When the tape on a supply reel goes slack or is cut, the coil springs open. Design a part that keeps it wound, from a full coil of 100 mm down to the 33 mm core. One per gun, 60 a year.

Datum: the reel's axis, at the middle of the tape's width. The spool's flanges are 104 mm across and 13 mm apart inside. A fixed post of 6.8 mm diameter stands parallel to the axis at (-57, 44); its shoulder lies 7.8 mm below the datum plane. The housing can hold one end in a slot 12 mm from the post's centre. The lid's underside is 16 mm above the datum plane.

Press lightly, 1 to 3 N, since the tape must still draw off. For a change of spool, the operator swings the part aside with a thumb and hooks it behind a peg. The peg stands at (-32, 46.5), is 3 mm thick at the datum plane and ends 3 mm above it.

One bent wire does everything: a torsion spring on the post whose long leg lies on the coil. I use 1.2 mm spring steel wire, wound at 4.5 mm mean radius, which leaves 0.5 mm of play round the post.

Between a 92 mm coil and the core the leg swings about 30°. With some 18° of preload left on the core and nearly five turns, it presses with about 2 N on the large coil, slightly more on a full one. On the core some 0.7 N remains, under the 1 N asked, which I accept for a nearly empty reel.

The coils climb 7.2 mm, so the leg leaves them at the middle of the tape and runs between the flanges. It is 60 mm long, enough for its tip to reach the core. On coils under 69 mm only the tip touches, and a square cut would scratch the tape, so its edge is rounded to 0.5 mm. The short leg, 12 mm, sits in the slot. Close to the post the long leg rises into a loop 6 mm wide and 12 mm high. This is the thumb grip; it stays outside the flanges and under the lid.

With the peg at (-32, 46.5), the leg runs 0.5 mm into it on a full coil of 100 mm, and clears it only on coils under 98 mm. I therefore ask the housing's designer to move the peg 1.5 mm outward, to (-32, 48), which leaves a gap of 1 mm. The spring needs no change for this.

The part in CadQuery (millimetres):

```python
"""Tape retainer. A torsion spring whose long leg follows the supply coil down to the core, with 2 to 0.7 N. A thumb on its loop swings it out and over the peg.

The origin lies on the post's axis, 7.2 mm below the brief's datum plane; z points to the lid.
The spring is drawn wound up by 48°, as it lies on a 92 mm coil. Free, its long leg stands 48° farther clockwise, seen from the lid: wind it so.
The coils are drawn as a plain sleeve.
"""

import math
import cadquery as cq

SUPPLY = (-224, 13)
COIL_D = (92, 52)
RETAINER_POST, RETAINER_WIRE, RETAINER_COIL, RETAINER_LEGS = (-281, 57), 1.2, (4.5, 4, 1.5), (12, 60)  # coil: radius, whole turns, pitch
RETAINER_TAB = (10, 6, 12)


def retainer_heading(coil):
    """Degrees at which the retainer's long leg lies on a coil of that diameter."""
    x, y = SUPPLY[0] - RETAINER_POST[0], SUPPLY[1] - RETAINER_POST[1]
    reach = RETAINER_COIL[0] + (coil + RETAINER_WIRE) / 2
    return math.degrees(math.atan2(y, x) + math.asin(reach / math.hypot(x, y)))


RETAINER_WRAP = 360 * RETAINER_COIL[1] + 270 + retainer_heading(COIL_D[0])

(r, _, pitch), (short, long), (start, width, high) = RETAINER_COIL, RETAINER_LEGS, RETAINER_TAB
rise, half = pitch * RETAINER_WRAP / 360, RETAINER_WIRE / 2 + 0.02
bend = 2 * RETAINER_WIRE

short_leg = cq.Workplane("XZ", origin=(r, -short, 0)).circle(RETAINER_WIRE / 2).extrude(-(short + 0.3))

# the coils
coils = cq.Workplane("XY", origin=(0, 0, -half)).circle(r + half).circle(r - half).extrude(rise + 2 * half)

# the long leg with its loop, drawn along x
loop = (
    cq.Workplane("XZ", origin=(0, -r, 0))
    .moveTo(-0.3, 0)
    .lineTo(start - bend, 0)
    .tangentArcPoint((bend, bend))
    .lineTo(start, high - bend)
    .tangentArcPoint((bend, bend))
    .lineTo(start + width - bend, high)
    .tangentArcPoint((bend, -bend))
    .lineTo(start + width, bend)
    .tangentArcPoint((bend, -bend))
    .lineTo(long, 0)
    .wire()
)
long_leg = (
    cq.Workplane("YZ", origin=(-0.3, -r, 0))
    .circle(RETAINER_WIRE / 2)
    .sweep(loop)
    .faces(">X")
    .edges()
    .fillet(0.5)  # on a small coil only the tip touches
    .rotate((0, 0, 0), (0, 0, 1), RETAINER_WRAP + 90)
    .translate((0, 0, rise))
)

result = coils.union(short_leg).union(long_leg)
```
